The hydraulic tank of a band saw is a welded box of 3 mm sheet, 420 x 406 mm outside and open at the top, and it needs a flat seat to which its lid can be screwed and sealed; 150 are needed a year. Measured from the middle of the opening, twelve M6 x 16 screws come down through the 8 mm lid and a gasket pressed to 1.7 mm: five at x = 0, ±99.5 and ±199 on each of the lines y = ±192, and one at each of x = ±199, y = 0. Pump, motor and valves stand on the lid, and a suction strainer of 50 mm diameter hangs beneath it at x = 160, y = 144, and must pass through when the lid is lifted.

Sheet of 3 mm gives a gasket no seat and an M6 screw only three turns of thread. A flat ring, laser-cut from 6 mm S235 and welded onto the tank's edge, provides both.

Its outside matches the tank at 420 x 406 mm. The ring is 22 mm wide, which leaves an opening of 376 x 362 mm. The strainer decides that width: its edge reaches x = 185 and the opening's edge lies at 188, so it passes with 3 mm to spare.

The twelve M6 threads run along the middle of the ring, 11 mm from its edge. There the gasket has material on both sides of each screw, and the holes miss the tank's wall by 5 mm.

A screw reaches 16 − 8 − 1.7 = 6.3 mm below the gasket, so it uses the full 6 mm of thread.

The part in build123d (millimetres):

```python
"""Oil tank rim."""

import math
from build123d import *

TRAY_T = 3
OIL_W = 420
OIL_L = 400
OIL_RIM_W = 22
OIL_RIM_T = 6
OIL_LID_L = OIL_L + 2 * TRAY_T
OIL_LID_SCREWS = [(x * (OIL_W - OIL_RIM_W) / 2, y * (OIL_LID_L - OIL_RIM_W) / 2) for y in (-1, 0, 1) for x in (-1, -0.5, 0, 0.5, 1) if y or abs(x) == 1]
Z = Vector(0, 0, 1)
CUT = Mode.SUBTRACT


def corners(x0, x1, y0, y1, r=0):
    return [(x0, y0, r), (x1, y0, r), (x1, y1, r), (x0, y1, r)]


def centred(w, h, r=0, at=(0, 0)):
    return corners(at[0] - w / 2, at[0] + w / 2, at[1] - h / 2, at[1] + h / 2, r)


def sketch(points):
    """A face through corners (x, y) or (x, y, radius)."""
    spots, runs = [Vector(*p[:2]) for p in points], []
    for k, p in enumerate(points):
        here, r = spots[k], p[2] if len(p) > 2 else 0
        a, b = (spots[k - 1] - here).normalized(), (spots[(k + 1) % len(spots)] - here).normalized()
        half = math.radians(a.get_angle(b)) / 2
        runs.append([here + a * r / math.tan(half), here + (a + b).normalized() * (r / math.sin(half) - r), here + b * r / math.tan(half)] if r else [here])
    edges = []
    for run, following in zip(runs, runs[1:] + runs[:1]):
        if len(run) > 1:
            edges.append(Edge.make_three_point_arc(*run))
        if (following[0] - run[-1]).length > 1e-6:
            edges.append(Edge.make_line(run[-1], following[0]))
    return Face(Wire(edges))


def pad(points, z0, z1, mode=Mode.ADD):
    """Extrudes an outline in (x, y) from z0 to z1."""
    extrude(Pos(0, 0, z0) * sketch(points), z1 - z0, dir=Z, mode=mode)


def holes(d, places=((0, 0),)):
    """Through holes along z."""
    with Locations(*places):
        Hole(d / 2)


def lid_outline(t, screw_d):
    pad(centred(OIL_W, OIL_LID_L, 3), 0, t)
    holes(screw_d, OIL_LID_SCREWS)


def lid_opening(t):
    pad(centred(OIL_W - 2 * OIL_RIM_W, OIL_LID_L - 2 * OIL_RIM_W, 5), 0, t, CUT)


with BuildPart() as rim:
    lid_outline(OIL_RIM_T, 6)
    lid_opening(OIL_RIM_T)

result = rim.part
```
